We need the toothed wheel that drives each of the robot's two tracks.

The track is a T10 timing belt, 60 mm wide. Along the middle of its inner face runs a guide 8 wide, reaching 4.5 inside the wheel's outside diameter. The belt's pitch line runs 7.25 above the glass, and the wheel's axis is 55 above it.

The shaft is Ø14, with a 5 × 5 × 40 key at mid-width that stands 2 mm out of it. Circlips on the shaft hold the wheel on both sides, 60 apart.

Torque peaks at 12 N m and speed at 133 rpm. The wheel works in water and grit, and the robot is carried by hand, so weight matters. Plan for 800 a year.

Axle height fixes the tooth count: 55 − 7.25 = 47.75 mm of pitch radius, which is 30 teeth at 10 mm pitch.

At 800 a year I would not cut teeth one wheel at a time. A 6061-T6 pulley bar carries the teeth along its whole length; each wheel is a slice, faced to 60 mm, reamed, broached and anodised. The bar's section also has windows between a Ø35 hub and a Ø80 inner rim, to save weight. Six spokes 3 mm thick remain. At peak each takes 2 N m, or 50 N at the rim, and bends at about 13 MPa.

A turned groove 9 mm wide and 5 mm deep gives the track's guide 0.5 mm of room on each side and below. It leaves 1.8 mm of rim.

The key pushes with 12 / 0.007 = 1,710 N on 2 × 35 mm of keyway, about 24 MPa. The keyway is 2.3 mm deep and runs right through, so it can be broached.

The model, in build123d:

```python
"""Drive wheel."""

import math
from build123d import *

KEY5 = (5, 40, 3, 2.3)
TRACK_W = 60
TRACK_PITCH = 10
WHEEL_TEETH = 30
TOOTH_H = 2.5
CORD = 0.93
WHEEL_PITCH_R = WHEEL_TEETH * TRACK_PITCH / (2 * math.pi)
WHEEL_R = WHEEL_PITCH_R - CORD
GUIDE_SLOT = 9
GUIDE_DEEP = 5
WHEEL_RIM, WHEEL_HUB, WHEEL_CORE, SPOKE_W, SPOKES = 80, 35, 12, 3, 6
WHEEL_SEAT = 14


def outline(points):
    """A face through corners (x, y); a third value is the corner's radius, or its chamfer if negative."""
    corners = []
    for before, here, after in zip(points[-1:] + points[:-1], points, points[1:] + points[:1]):
        p, size = Vector(here[:2]), here[2] if len(here) > 2 else 0
        a, b = (Vector(before[:2]) - p).normalized(), (Vector(after[:2]) - p).normalized()
        half = math.radians(a.get_angle(b)) / 2
        back = size / math.tan(half) if size > 0 else -size
        crown = p + (a + b).normalized() * (size / math.sin(half) - size) if size > 0 else None
        corners.append((p + a * back, crown, p + b * back))
    return joined(corners)


def joined(corners):
    edges = []
    for (start, crown, end), following in zip(corners, corners[1:] + corners[:1]):
        if (end - start).length > 1e-6:
            edges.append(Edge.make_line(start, end) if crown is None else Edge.make_three_point_arc(start, crown, end))
        if (following[0] - end).length > 1e-6:
            edges.append(Edge.make_line(end, following[0]))
    face = Face(Wire(edges))
    return face if face.normal_at().Z > 0 else -face


def block(xs, ys, zs, mode=Mode.ADD):
    with Locations(tuple(sum(v) / 2 for v in (xs, ys, zs))):
        Box(*[abs(b - a) for a, b in (xs, ys, zs)], mode=mode)


def turned(points, mode=Mode.ADD):
    """Revolves corners (diameter, z) about the z axis."""
    revolve(Plane.XZ * outline([(p[0] / 2, *p[1:]) for p in points]), Axis.Z, mode=mode)


def groove(d0, d1, z, width):
    turned([(d0, z), (d1, z), (d1, z + width), (d0, z + width)], Mode.SUBTRACT)


def pulley_bar():
    """Section of the spoked T10 pulley bar; a tooth points along y."""
    polar = lambda r, arc, k: (r * math.cos(a := (k + 0.5) * math.tau / WHEEL_TEETH + math.pi / 2 + arc / WHEEL_R), r * math.sin(a))
    gap = ((WHEEL_R, -3.3), (WHEEL_R - TOOTH_H - 0.1, -2.15), (WHEEL_R - TOOTH_H - 0.1, 2.15), (WHEEL_R, 3.3))
    with BuildSketch() as windows:
        Circle(WHEEL_RIM / 2)
        Circle(WHEEL_HUB / 2, mode=Mode.SUBTRACT)
        with PolarLocations(0, SPOKES):
            Rectangle(WHEEL_R, SPOKE_W, align=(Align.MIN, Align.CENTER), mode=Mode.SUBTRACT)
        fillet(windows.vertices(), 3)
    with BuildSketch() as bar:
        add(outline([(*polar(r, arc, k), 0.5) for k in range(WHEEL_TEETH) for r, arc in gap]))
        add(windows.sketch, mode=Mode.SUBTRACT)
        Circle(WHEEL_CORE / 2, mode=Mode.SUBTRACT)
    return bar.sketch


def wheel_blank():
    with BuildPart() as blank:
        extrude(pulley_bar(), amount=TRACK_W)
        groove(2 * (WHEEL_R - GUIDE_DEEP), 2 * WHEEL_R + 1, (TRACK_W - GUIDE_SLOT) / 2, GUIDE_SLOT)
    return blank.part


d = WHEEL_SEAT
with BuildPart() as wheel:
    add(wheel_blank())
    turned([(0, 0), (d + 1, 0), (d, 0.5), (d, TRACK_W - 0.5), (d + 1, TRACK_W), (0, TRACK_W)], Mode.SUBTRACT)
    block((0, d / 2 + KEY5[3]), (-KEY5[0] / 2, KEY5[0] / 2), (0, TRACK_W), Mode.SUBTRACT)

result = wheel.part
```
